Design the lid for the top of a robot's column. It keeps dust out of the tube and holds the upper end of the bellows that cover the rails in front.

Take the tube's centre as datum, with the rails toward −Y.
- Tube: 254 mm square outside, corner radius 16 mm, open at the top.
- Bellows: their end frame lies against the lid's underside. It is a U of 22 mm wide bars, open toward the tube. It is 274 mm wide and reaches from y −128 to −225, with M5 threads from above at (±118, −212).
- The bellows weigh 2.4 kg and hang partly on the lid.

Nothing limits it upward. The room is dusty and dry. Quantity: 100 a year.

Two outlines have to be covered, so I join them in one flat piece. A 254 mm square with 16 mm corners follows the tube. A 274 mm wide tongue runs forward to y −225 over the whole bellows frame. The tongue starts behind the tube's front corners, so no notch is left where they meet.

It is laser cut from 6.35 mm S235 and welded to the tube's top, which closes it for good. The ends of the bellows frame lie only about 1.5 mm from the tube's front corners, and a weld bead there would keep the frame off the lid. Under the tongue the seam therefore runs only from x −105 to 105, and the rest of the joint there is closed with sealant, wiped flush. The column's inside is therefore reached from elsewhere. The bellows' 24 N, about 85 mm in front of the tube, stress the plate by about 1 MPa, so strength does not set the thickness.

Two 5.5 mm holes take the M5 screws from above, where a fitter can reach them when the bellows are changed.

The part in CadQuery (millimetres):

```python
"""Column cap."""

import cadquery as cq

T6 = 6.35
INCH = 25.4
CLEAR = {3: 3.4, 4: 4.5, 5: 5.5, 6: 6.6, 8: 9, 10: 11, 12: 13.5, 16: 17.5}
COLUMN = 10 * INCH
COLUMN_R = 16
FACE = COLUMN / 2
BELLOWS_W = 274
BELLOWS_FRONT = 225
FRAME_SCREW_X = 118
FRAME_SCREW_Y = 212

BELLOWS_CAP_SCREWS = [(side * FRAME_SCREW_X, -FRAME_SCREW_Y) for side in (-1, 1)]

bellows_cap = (
    cq.Workplane("XY", origin=(0, -BELLOWS_FRONT, 0))
    .box(BELLOWS_W, BELLOWS_FRONT - FACE + COLUMN_R + 4, T6, centered=(True, False, False))
    .edges("|Z")
    .fillet(3)
)

cap = (
    cq.Workplane("XY")
    .box(COLUMN, COLUMN, T6, centered=(True, True, False))
    .edges("|Z")
    .fillet(COLUMN_R)
    .union(bellows_cap)
    .faces(">Z")
    .workplane(origin=(0, 0, 0))
    .pushPoints(BELLOWS_CAP_SCREWS)
    .hole(CLEAR[5])
)

result = cap
```
